Each side of a drone's battery bay needs a wall that braces two upright posts against half of the 50 N spray recoil, 25 N fore and aft, and lets air reach the battery. Measure from the middle of the wall's lower edge, which stands on the bay's floor: the posts have M3 threads at 127.3 mm to either side, 25 and 126 mm up, and their outer faces end at 131.3 mm, where a front wall closes the corner. The craft's main plate lies 176 mm up. At 64 mm to either side a leg clamp's lug, 14 mm wide, hangs into the wall's plane down to 122 mm, with a screw head reaching 10 mm from the lug's middle. A cable clip needs an M3 hole 12 mm off the middle, 88 mm up. It is used outdoors in spray; 300 are needed a year.

25 N of shear is little for a sheet this size, so weight and cost decide. Phenolic laminate 2 mm thick weighs about half as much as aluminium of the same thickness, doesn't corrode, and is cut on a router without tooling.

The wall is 135 mm high and 262 mm long, 0.2 mm short of the posts' faces at each end, so it never holds the front wall off. Four screws near its corners make it a shear panel. Rows of slanted slots, 8 mm wide, let air through; at 24 mm pitch and 40 degrees they leave strips 7.4 mm wide between them. Slots are left out round the leg clamps.

There the top edge has two notches, 34 mm wide and 22 mm deep. They clear the lugs by 9 mm below and leave 7 mm beside the screw heads. Their 6 mm corner radius suits the cutter and avoids a sharp notch.

CAD program (FreeCAD, mm):

```python
"""Side wall, drawn lying flat: from the middle of its lower edge, X runs along it and Y is up."""

from math import cos, radians
import FreeCAD as App
import Part
from FreeCAD import Vector

CLEAR = {2.5: 2.7, 3: 3.4, 4: 4.5, 5: 5.5, 6: 6.6, 8: 8.2}
PLATE_T = 2
BLOCK_AT = 132.5
BLOCK_BOLT = (21.5, 26)
POST = 8
RADAR_LEAD_Y = 20
FLOOR_Z, WALL_TOP, WALL_T = 428, 565, 2
FLOOR_TOP = FLOOR_Z + PLATE_T
BAY_POST = tuple((BLOCK_AT + BLOCK_BOLT[0] + s * BLOCK_BOLT[1]) * cos(radians(45)) for s in (-1, 1))
BAY_Y = BAY_POST[1] + POST / 2
WALL_H = WALL_TOP - FLOOR_TOP
SIDE_SCREWS_Z = (25, 126)
SLOT_W, SLOT_ANGLE, SLOT_PITCH = 8, -40, 24
SLOT_ROWS = [(12, 14, 6), (34, 33, 0), (61, 33, 0), (88, 33, 0), (112, 18, -6)]  # height, length, shift
LEG_NOTCH = (34, 22)
CLIP_REACH = 8
WALL_CLIP_Z = 88
LEG_Y = 64


def span(x0, x1, y0, y1, radius):
    """A plate between its limits, as thick as the wall, with rounded corners."""
    plate = Part.makeBox(x1 - x0, y1 - y0, WALL_T, Vector(x0, y0, 0))
    return plate.makeFillet(radius, [e for e in plate.Edges if e.BoundBox.ZLength > WALL_T / 2])


def round_holes(points, d):
    return [Part.makeCylinder(d / 2, WALL_T, Vector(x, y, 0)) for x, y in points]


def slot(x, y, length):
    """A slanted slot around its middle; the length is over its round ends."""
    r = SLOT_W / 2
    h = length / 2 - r
    outline = Part.Wire([
        Part.LineSegment(Vector(-h, -r, 0), Vector(h, -r, 0)).toShape(),
        Part.Arc(Vector(h, -r, 0), Vector(h + r, 0, 0), Vector(h, r, 0)).toShape(),
        Part.LineSegment(Vector(h, r, 0), Vector(-h, r, 0)).toShape(),
        Part.Arc(Vector(-h, r, 0), Vector(-h - r, 0, 0), Vector(-h, -r, 0)).toShape(),
    ])
    body = Part.Face(outline).extrude(Vector(0, 0, WALL_T))
    body.Placement = App.Placement(Vector(x, y, 0), App.Rotation(Vector(0, 0, 1), SLOT_ANGLE))
    return body


def wall_slots(half_width, keep_off):
    """Middle and length of each slanted slot of a bay wall; the fields to keep off are a middle and two half sizes each."""
    count = int((half_width - 22) // SLOT_PITCH)
    slots = [(k * SLOT_PITCH + shift, z, length) for z, length, shift in SLOT_ROWS for k in range(-count, count + 1)]
    return [(x, z, length) for x, z, length in slots if all(abs(x - at) > wide or abs(z - height) > high for at, height, wide, high in keep_off)]


SIDE_WALL_HALF = BAY_Y - 0.2
SIDE_WALL_SOLID = [(s * LEG_Y, WALL_H, LEG_NOTCH[0] / 2 + 10, LEG_NOTCH[1] + 16) for s in (-1, 1)]
SIDE_WALL_HOLES = [(s * BAY_POST[1], z) for s in (-1, 1) for z in SIDE_SCREWS_Z]
WALL_CLIP = (RADAR_LEAD_Y - CLIP_REACH, WALL_CLIP_Z)
half_width = SIDE_WALL_HALF
holes = [*SIDE_WALL_HOLES, WALL_CLIP]
solid = SIDE_WALL_SOLID
notches = (-LEG_Y, LEG_Y)

wall = span(-half_width, half_width, 0, WALL_H, 2)
cutters = [span(x - LEG_NOTCH[0] / 2, x + LEG_NOTCH[0] / 2, WALL_H - LEG_NOTCH[1], 2 * WALL_H, 6) for x in notches]
cutters += [slot(x, z, length) for x, z, length in wall_slots(half_width, solid)]
cutters += round_holes(holes, CLEAR[3])
wall = wall.cut(cutters)

result = wall
Part.show(result)
```
